Balls lie in a heap over a turning rotor, which pushes them one by one into an outlet. We need a cover over that outlet, so that the heap doesn't press on the leaving ball and a second ball riding on top is wiped off.

Measure from the rotor's axis and from the cover's seat. The two screw posts stand on radius 79.5 mm, 86° apart, with 3 mm class screws. The rotor's deck runs 3 mm below the seat and the tops of the largest balls 2.4 mm below it. Balls travel on radius 52.5 mm and arrive from the side of one post at 20 rpm. Beyond the cut-out for the cover, the pan's wall rises at radius 74.8 mm. Upright stirrers turn inside radius 22 mm.

The whole heap weighs 3.4 N. Children's fingers will reach this place. Quantity: 12,000 a year.

A thin cover fits the small gap over the balls, and a springy one gives way if a ball is caught. I use 0.4 mm stainless 301, blanked and formed in one stamping job.

The flat is a 98° ring sector from radius 38 to 83.5 mm. It covers the ball track, takes both screws 6° inside its ends, and stays well clear of the stirrers. Whether it keeps clear of the balls, 2.4 mm below, under the heap's full 3.4 N is to be tested.

The edge that meets arriving balls rises at 35° and lifts a second ball away. A cut edge there would be sharp, so the lip curls back through 180° at 2 mm inside radius and ends in a 3 mm return leg. Balls and fingers meet a round nose 4.8 mm thick. The lip runs from radius 40 to 71.2 mm, which keeps it about 3 mm inside the line of the pan's wall.

The curl doesn't guard every edge. Fingers also reach the flat's inner edge on radius 38 mm and the lip's two ends, which are cut edges, and the flat's inner corner beside the lip, which would be a sharp point if left square. The lip starts only 2 mm from that corner, so I round it at 1 mm, and the outer corner of the same edge likewise. After forming, the parts are tumbled until no edge has a burr or feels sharp, with stones too large to lodge in the curl's 4 mm gap.

CAD program (FreeCAD, mm):

```python
"""Outlet guard. A spring leaf over the outlet, with a lip that wipes a second ball away. The lip is curled back, so that balls and fingers meet a round nose. Tumbled after forming, until no edge is sharp."""

import FreeCAD as App
import Part
from FreeCAD import Vector
from math import cos, radians, sin

CLEAR = 3.2
PAN_R = 74.2
GUARD_T = 0.4
GUARD_FROM = -18
GUARD_TO = -116
GUARD_INNER = 38
GUARD_SCREW_R = 79.5
GUARD_LIP, GUARD_LIP_ANGLE, GUARD_HEM, GUARD_HEM_CORNER = 4, 35, 3, 1.5
GUARD_BEND_R, GUARD_CORNER, GUARD_LIP_SPAN = 2, 3, (GUARD_INNER + 2, PAN_R - 3)
GUARD_LIP_CORNER = 1  # the flat's corners on the lip's side; the lip starts 2 mm from the inner one
X = Vector(1, 0, 0)
Z = Vector(0, 0, 1)


def polar(r, angle):
    return Vector(r * cos(radians(angle)), r * sin(radians(angle)), 0)


def sector(r0, r1, a0, a1):
    """Part of a ring, from angle a0 to a1."""
    inner, outer = [Part.Arc(*(polar(r, a) for a in (a0, (a0 + a1) / 2, a1))).toShape() for r in (r0, r1)]
    start, end = [Part.makeLine(polar(r0, a), polar(r1, a)) for a in (a0, a1)]
    return Part.Face(Part.Wire([inner, start, outer, end]))


GUARD_SCREWS = [polar(GUARD_SCREW_R, a) for a in (GUARD_FROM - 6, GUARD_TO + 6)]


def guard_flat():
    """The guard's flat part; its leading edge lies on the x axis."""
    flat = sector(GUARD_INNER, GUARD_SCREW_R + 4, GUARD_TO - GUARD_FROM, 0).extrude(Z * GUARD_T)
    for radius, leading in ((GUARD_CORNER, False), (GUARD_LIP_CORNER, True)):
        corners = [e for e in flat.Edges
                   if abs(e.CenterOfMass.z - GUARD_T / 2) < 0.01 and (e.CenterOfMass.y > -1) == leading]
        flat = flat.makeFillet(radius, corners)
    for at in GUARD_SCREWS:
        centre = App.Rotation(Z, -GUARD_FROM).multVec(at)
        flat = flat.cut(Part.makeCylinder(CLEAR / 2, GUARD_T + 2, centre - Z))
    return flat


# The lip's section: both bends turn the same way, so each side keeps one radius
along = Vector(0, cos(radians(GUARD_LIP_ANGLE)), sin(radians(GUARD_LIP_ANGLE)))
up = Vector(0, -along.z, along.y)
half_bend = Vector(0, sin(radians(GUARD_LIP_ANGLE / 2)), -cos(radians(GUARD_LIP_ANGLE / 2)))
bend = Vector(GUARD_LIP_SPAN[0], 1, GUARD_T + GUARD_BEND_R)
curl = bend + along * GUARD_LIP
hem = curl - along * GUARD_HEM


def lip_side(r):
    """One side of the lip's section, from the flat to the end of the hem."""
    edge = bend - Z * r
    return [
        Part.makeLine(Vector(edge.x, 0, edge.z), edge),
        Part.Arc(edge, bend + half_bend * r, bend - up * r).toShape(),
        Part.makeLine(bend - up * r, curl - up * r),
        Part.Arc(curl - up * r, curl + along * r, curl + up * r).toShape(),
        Part.makeLine(curl + up * r, hem + up * r),
    ]


r0, r1 = GUARD_BEND_R, GUARD_BEND_R + GUARD_T
root = Part.makeLine(Vector(bend.x, 0, GUARD_T), Vector(bend.x, 0, 0))
tip = Part.makeLine(hem + up * r1, hem + up * r0)
section = Part.Face(Part.Wire([*lip_side(r0), root, *lip_side(r1), tip]))
lip = section.extrude(X * (GUARD_LIP_SPAN[1] - GUARD_LIP_SPAN[0]))

hem_end = hem + up * (GUARD_BEND_R + GUARD_T / 2)
hem_corners = [e for e in lip.Edges
               if e.Length < 0.5
               and abs(e.CenterOfMass.y - hem_end.y) < 0.01
               and abs(e.CenterOfMass.z - hem_end.z) < 0.01]
lip = lip.makeFillet(GUARD_HEM_CORNER, hem_corners)

result = guard_flat().fuse(lip).removeSplitter()
Part.show(result)
```
